Inside a robot's wrist, a short shaft passes drive from a belt pulley to a mitre pinion at 1:1. Distances are from the wrist's centre, along the shaft.

The pinion's hub ends at 23 mm; its bore is 8 mm and the shaft may start no nearer than 13 mm. Two 688 bearings (8 × 16 × 5) sit at 23 to 28 and 38.5 to 43.5 mm. A spacer follows up to 48 mm, then the pulley, bore 8 mm, up to 55.8 mm. A cover's inside lies at 57.5 mm, and the shaft must stay clear of it. Both wheels have keyways for 3 × 3 × 8 mm keys, with a set screw that bears on the key.

Peak torque is about 0.9 N m, at up to 5,100 rpm. Allow 170 N of belt load at the pulley's middle. Its inner end runs in grease. We need 300 a year.

Everything on this shaft has an 8 mm bore, so it's one plain diameter with no shoulders. The spacer and the wheels set the positions along it. It runs from 14.5 to 56 mm, 41.5 mm long, and ends 1.5 mm short of the cover.

The belt pulls about 10.9 mm outside the outer bearing's middle: 170 × 10.9 = 1.9 N m, or roughly 37 MPa in 8 mm steel. C45 carries that easily without hardening.

Each end has a keyseat 3 mm wide, 8 mm long and 1.8 mm deep. Both are open at the shaft's end, and both lie on the same side, so they can be milled in one clamping. They stop short of the bearing seats, which stay fully round.

The blank is sawn from bar and chamfered 0.4 mm to lead the bearings on. After milling, the diameter is ground, because the bearings need a close fit at 5,100 rpm.

The part in FreeCAD (millimetres):

```python
"""Pinion shaft, along Z. z = 0 is its inner end, 14.5 mm from the wrist's centre."""

import FreeCAD as App
import Part
from FreeCAD import Vector

X, Y, Z = Vector(1, 0, 0), Vector(0, 1, 0), Vector(0, 0, 1)


def notch(way, start, end, width, rise):
    """A straight slot as wide as its cutter, between two points of its floor."""
    along = (end - start).normalize() * (width / 2)
    side = way.cross(along)
    outline = Part.Wire([
        Part.LineSegment(start - side, end - side).toShape(),
        Part.Arc(end - side, end + along, end + side).toShape(),
        Part.LineSegment(end + side, start + side).toShape(),
        Part.Arc(start + side, start - along, start - side).toShape(),
    ])
    return Part.Face(outline).extrude(way * rise)


def turned(profile):
    """A solid of revolution about Z from (radius, z) points."""
    points = [Vector(r, 0, z) for r, z in profile]
    return Part.Face(Part.makePolygon(points + points[:1])).revolve(Vector(0, 0, 0), Z, 360)


# A parallel key of DIN 6885 section on +X, tight in its width: how far its top lies from the axis
KEY_8_W, KEY_8_TOP = 3, 5.2

PULLEY_22_PLAIN_WIDTH = 8
BEARING_688 = (8, 16, 5)
FAR_PULLEY_Y = 48  # from the wrist's centre to the shaft's pulley, which has flanges and no hub
PINION_SHAFT_Y, PINION_KEY_L = (14.5, FAR_PULLEY_Y + PULLEY_22_PLAIN_WIDTH), 8

PINION_SHAFT_L = PINION_SHAFT_Y[1] - PINION_SHAFT_Y[0]
PINION_SHAFT_PROFILE = [
    (0, 0),
    (3.6, 0),
    (BEARING_688[0] / 2, 0.4),
    (BEARING_688[0] / 2, PINION_SHAFT_L - 0.4),
    (3.6, PINION_SHAFT_L),
    (0, PINION_SHAFT_L),
]
PINION_KEYS = [Vector(KEY_8_TOP - KEY_8_W, 0, z) for z in (PINION_KEY_L / 2, PINION_SHAFT_L - PINION_KEY_L / 2)]
PINION_SHAFT_CUTS = [
    notch(
        X,
        key + Z * (end * (PINION_KEY_L / 2 + 2)),
        key - Z * (end * (PINION_KEY_L - KEY_8_W) / 2),
        KEY_8_W,
        KEY_8_W,
    )
    for key, end in zip(PINION_KEYS, (-1, 1))
]

shaft = turned(PINION_SHAFT_PROFILE)
for keyseat in PINION_SHAFT_CUTS:
    shaft = shaft.cut(keyseat)

result = shaft
Part.show(result)
```
